A micro servo tilts the robot's camera and has to hang inside a dry lamp housing, where a fitter can lift it out through the open end. What carries it?

Measure from the servo's output shaft, backward and upward positive. The case is 12 mm wide and 23 mm high, with its middle 5.5 mm below the shaft. Its lugs have holes for M2 screws at +8.4 and -19.4 mm, in line with the shaft. Two standoffs with M3 threads end in one plane, at 11.5 mm back and 10 mm up, and at 10 mm ahead and 13 mm down.

Lamp boards crowd the space: stay within 16 mm ahead and behind, 16 mm up and 28 mm down. Toward the upper front corner, height plus distance ahead may not exceed 18 mm. The servo gives 0.3 N·m at most and carries no other load. We need 100 a year.

The load is small: 0.3 N·m over standoffs 31.5 mm apart is under 10 N at each. A flat plate does it, laser cut from 1.9 mm 5052 sheet, then drilled and tapped in a jig. Inside a dry housing it stays uncoated.

The window is 12.4 × 23.4 mm, 0.2 mm clear of the case all round, so the lugs lie flat on the plate. The two M2 holes are tapped in the plate itself. At 1.9 mm they have nearly five turns, enough here, and there are no loose nuts to drop into the housing.

Two 3.2 mm holes take the M3 screws, and their play lets the fitter centre the shaft. The outline is 29.5 × 37.5 mm and keeps 4 mm from the centres of these holes to the edges. The upper front corner is cut at 45° to pass the lamp board. With two screws out, servo and plate lift out together.

The model, in CadQuery:

```python
"""Servo plate. x points backward, y upward and z toward the housing's open end; the servo's shaft lies at AXIS_AT, not at the origin."""

import cadquery as cq

AXIS_AT = (-3, 2.5)  # the servo's shaft; SERVO_SCREWS count from it, SERVO_POSTS and SERVO_PLATE from the origin
COVER_T = 1.9
SERVO_CASE = (23, 12)
SERVO_SCREWS = (8.4, -19.4)
SERVO_POSTS = [(8.5, 12.5), (-13, -10.5)]
SERVO_PLATE = [(12.5, -21, 5), (12.5, 16.5, 3), (-6, 16.5, 3), (-17, 5.5, 3), (-17, -21, 5)]


plate = cq.Workplane("XY").polyline([c[:2] for c in SERVO_PLATE]).close().extrude(COVER_T)
for x, y, r in SERVO_PLATE:
    plate = plate.edges(cq.selectors.NearestToPointSelector((x, y, COVER_T / 2))).fillet(r)

case = (
    cq.Workplane("XY", origin=(AXIS_AT[0], AXIS_AT[1] + sum(SERVO_SCREWS) / 2, 0))
    .rect(SERVO_CASE[1] + 0.4, SERVO_CASE[0] + 0.4)
    .extrude(COVER_T)
    .edges("|Z")
    .fillet(0.8)
)

result = (
    plate.cut(case)
    .faces(">Z")
    .workplane(origin=(0, 0, COVER_T))
    .pushPoints(SERVO_POSTS)
    .hole(3.2)
    .faces(">Z")
    .workplane(origin=(AXIS_AT[0], AXIS_AT[1], COVER_T))
    .pushPoints([(0, z) for z in SERVO_SCREWS])
    .hole(2)
)
```
